This fitting joins a robot's hollow arm to its hinge; 1,800 a year are needed.

Datum: the hinge axis at the arm's centre; x along the arm, y along the axis, z up, all turning with the arm.
- Two bearings, 6 × 13 × 5 mm, have their outer faces at y = ±36. Pivot cones press their inner rings from outside. Each carries up to 300 N.
- The arm's tube starts at x = 20. It is 72 × 40 mm outside with 12 mm corners, and 68.8 × 36.8 mm inside with 10.4 mm corners for 15 mm. Allow 0.1 mm for adhesive.
- A 16 mm spring passes through. At x = 17 its centre moves between z = -3 and z = 10 as the arm swings.
- A 3 mm cable passes at y = 14, z = -4.
- A fixed fork 30 mm wide stands between the bearings and reaches x = 8 at most.

Bearing seats and bonding faces must line up, so the fitting is milled from one piece of aluminium 6061-T6.

Two ears, 10 mm thick and 52 mm apart inside, straddle the fork. Each has a 12.99 mm press seat, 5 mm deep, and behind it a 10.5 mm hole that clears the inner ring. Over the 13 × 5 mm seat, 300 N is under 5 MPa.

A plate from x = 14 to 20 joins the ears and closes against the tube. Two tongues, 14 mm long, enter the tube's sides and leave the middle 42 mm free.

The spring and cable set the opening. A window 36 × 27 mm takes the cable and the spring's lower positions, and a 17.2 mm arch above it clears the spring at the top of its path. Only 1.3 mm of plate remains over the arch. That is the thin spot, accepted to keep the arm's 40 mm height.

The part in build123d (millimetres):

```python
"""Arm root."""

from collections import namedtuple
from build123d import *

PIVOT_BEARING = (6, 13, 5)
RELIEF_D = 10.5
BEARING_SEAT = PIVOT_BEARING[1] - 0.01  # press fit, 13 N7
ARM_W = 72
ARM_H = 40
ARM_ROUND = 12
ARM_FROM = 20
ROOT_T = 6
EAR_R = 13
EAR_T = 10
TONGUE = 14
TONGUE_FROM = 21
BOND_GAP = 0.1
ARM_SEAT_WALL = 1.6
SPRING_WINDOW, SPRING_ARCH = (36, 27, 1), (17.2, 10.1)  # wide, high, centre; the arch above it: diameter, centre
PITCH = {2: 0.4, 2.5: 0.45, 3: 0.5, 4: 0.7, 5: 0.8, 6: 1, 8: 0.75}  # ISO 261; M8 is fine, for the pivots
LEAD_IN = 0.4
Bore = namedtuple("Bore", "kind d at way depth through lead", defaults=(False, 0))  # kind: drill, tap, ream or seat; lead: a countersink


def aimed(origin, z):
    return Location(Plane(origin, z_dir=z))


def drilled_depth(bore):
    """How deep the full diameter of the drill goes."""
    return bore.depth + (0 if bore.through else {"tap": 2.5 * PITCH.get(bore.d, 1), "ream": 1}.get(bore.kind, 0))


def cut_bores(bores):
    """Takes holes out of the part in hand. Seats are flat-bottomed and have a lead-in; other blind holes end in the drill's point."""
    tools = []
    for bore in bores:
        r, deep = bore.d / 2, drilled_depth(bore)
        core = r - {"tap": PITCH.get(bore.d, 1) / 2, "ream": 0.04}.get(bore.kind, 0)
        lead = LEAD_IN if bore.kind == "seat" else bore.lead
        mouth = [(r + lead, -0.01), (r + lead, 0), (r, lead)] if lead else [(r, -0.01)]
        end = [(0, deep)] if bore.through or bore.kind == "seat" else [(core, bore.depth), (core, deep), (0, deep + 0.6 * core)]
        outline = list(dict.fromkeys([(0, -0.01), *mouth, (r, bore.depth), *end]))
        tools.append(aimed(bore.at, bore.way) * Solid.revolve(Face(Wire.make_polygon([(x, 0, z) for x, z in outline])), 360, Axis.Z))
    add(tools, mode=Mode.SUBTRACT)


def pad(width, length, radius, at, angle=0):
    """A rounded rectangle, or a disc if no length is given, lying at a point."""
    with BuildSketch() as sketch:
        if not length:
            Circle(width / 2)
        elif radius:
            RectangleRounded(width, length, radius)
        else:
            Rectangle(width, length)
    return Pos(*at) * Rot(0, 0, angle) * sketch.sketch.face()


def pivot_seats(direction, half, relief, through=False):
    """Two opposed seats for 686 bearings, each with a relief that clears the inner ring."""
    ways = [Vector(direction) * s for s in (1, -1)]
    return [*(Bore("seat", BEARING_SEAT, w * half, -w, PIVOT_BEARING[2]) for w in ways), *(Bore("drill", RELIEF_D, w * half, -w, relief, through) for w in ways)]


def across_arm(x):
    return Plane.YZ.offset(x)


def arm_inside(wall):
    return pad(ARM_W - 2 * wall, ARM_H - 2 * wall, ARM_ROUND - wall, (0, 0, 0))


def arm_tongues(x, length):
    """Two tongues with chamfered ends, which are bonded into the sides of the arm's tube."""
    with BuildPart() as part:
        with BuildSketch(across_arm(x)):
            add(arm_inside(ARM_SEAT_WALL + BOND_GAP))
            Rectangle(2 * TONGUE_FROM, ARM_H, mode=Mode.SUBTRACT)
        extrude(amount=length)
        chamfer(part.edges().filter_by_position(Axis.X, x + length - 0.01, x + length + 0.01), LEAD_IN)
    return part.part


ROOT_SEATS = pivot_seats((0, 1, 0), ARM_W / 2, EAR_T, True)
EAR_FROM = ARM_W / 2 - EAR_T

with BuildPart() as part:
    with BuildSketch(across_arm(ARM_FROM)):
        RectangleRounded(ARM_W, ARM_H, ARM_ROUND)
        with Locations((0, SPRING_WINDOW[2])):
            RectangleRounded(*SPRING_WINDOW[:2], 6, mode=Mode.SUBTRACT)
        with Locations((0, SPRING_ARCH[1])):
            Circle(SPRING_ARCH[0] / 2, mode=Mode.SUBTRACT)
    extrude(amount=-ROOT_T)
    add(arm_tongues(ARM_FROM, TONGUE))
    for s in (1, -1):
        with BuildSketch(Plane.XZ.offset(s * EAR_FROM)):
            with Locations(((ARM_FROM - ROOT_T - EAR_R) / 2, 0)):
                Rectangle(ARM_FROM - ROOT_T + EAR_R, 2 * EAR_R)
        extrude(amount=s * EAR_T)
    with BuildSketch(across_arm(ARM_FROM)):
        RectangleRounded(ARM_W, ARM_H, ARM_ROUND)
    extrude(amount=2 * ARM_FROM, both=True, mode=Mode.INTERSECT)
    cut_bores(ROOT_SEATS)

result = part.part
```
